A belt drives the cable-laying screw of a wet, open reel, built 200 times a year. Its large pulley needs a guard against fingers, dripping cable and grit. The datum is the screw's axis at the left plate's inner face.
- Pulley with belt: 98 mm across, 16 to 30 mm from the plate, with an 18 mm hub out to 38 mm.
- The belt runs rearward to a 32 mm pulley, 219 mm behind at the same height, and must pass freely.
- The 16 mm screw goes on through the guard, turning.
- A bearing housing, 48 mm across and 14 mm thick, stands on the plate inside.
- Up to 100 mm above the axis, the cable carriage comes to within 64 mm of the plate; the front panel is 68 mm ahead of the axis, and its folded top lip, just below the axis, 58 mm.
- M4 holes in the plate: 35 and 59 mm behind the axis, 52.2 mm above and below.
- It stays in place when the plate is taken off for a new belt, then lets the belt out.

The guard is a cup, open toward the plate and toward the rear, so pulley and belt come out sideways once the plate is off. It then hangs round the pulley's hub, or without the pulley round the screw, until the plate is back.

Its inside is 105 mm across, 3.6 mm clear of the belt. Toward the rear it becomes a straight mouth 97 mm high; the belt's runs close in on each other there and stay about 2 mm clear. The round wall is 3.5 mm thick. The straight walls are 7.5 mm, which gives four M4 threads, 9.5 mm deep, room in the rim.

The cup is 39 mm deep, end wall included, and ends 25 mm short of the carriage. A finger needs those 25 mm: a cup 51 mm deep would leave 13 mm, and the carriage could crush a finger against its end wall.

The end wall is 3 mm thick and stays 6 mm clear of the pulley. The pulley's hub ends inside its 20 mm hole, with 1 mm of air all round; the screw, which goes on from there, has 2 mm.

At 200 a year it is milled from aluminium 6061: hollowed and cut round from one side, then the end finished in soft jaws. That wastes metal, but needs no casting pattern or drawing die. It is anodised, with the threads masked.

CAD program (CadQuery, mm):

```python
"""Belt guard, x to the rear and y up from the screw's axis. Its rim at z = 0, on the left plate."""

import cadquery as cq

PULLEY_HUB_D = 18  # it ends inside the hole in the end wall
GUARD_R, GUARD_L, GUARD_W, GUARD_MOUTH = 56, 66, 39, 97  # the depth leaves a finger 25 mm before the carriage
GUARD_SCREWS = [(y, z) for y in (35, 59) for z in (-52.2, 52.2)]
PITCH = {2: 0.4, 2.5: 0.45, 3: 0.5, 4: 0.7, 5: 0.8, 6: 1, 10: 1.5}


def tapped_hole(d, depth):
    core, drilled = d - PITCH[d], depth + 2 * PITCH[d]
    return (
        cq.Workplane("XZ")
        .polyline([(0, 0), (d / 2, 0), (d / 2, depth), (core / 2, depth), (core / 2, drilled), (0, drilled + 0.3 * core)])
        .close()
        .revolve(360, (0, 0), (0, 1))
        .val()
    )


cavity = (
    cq.Workplane("XY")
    .circle(GUARD_R - 3.5)
    .extrude(GUARD_W - 3)
    .union(cq.Workplane("XY").box(GUARD_L, GUARD_MOUTH, GUARD_W - 3, centered=(False, True, False)))
)

screw_hole = tapped_hole(4, 9.5)
screw_holes = cq.Workplane("XY").pushPoints(GUARD_SCREWS).eachpoint(lambda loc: screw_hole.moved(loc))

guard = (
    cq.Workplane("XY")
    .moveTo(0, -GUARD_R)
    .lineTo(GUARD_L, -GUARD_R)
    .lineTo(GUARD_L, GUARD_R)
    .lineTo(0, GUARD_R)
    .threePointArc((-GUARD_R, 0), (0, -GUARD_R))
    .close()
    .extrude(GUARD_W)
    .faces(">Z")
    .edges()
    .chamfer(1)
    .cut(cavity)
    .faces(">Z")
    .workplane(origin=(0, 0, GUARD_W))
    .hole(PULLEY_HUB_D + 2, 3)
    .cut(screw_holes)
)

result = guard
```
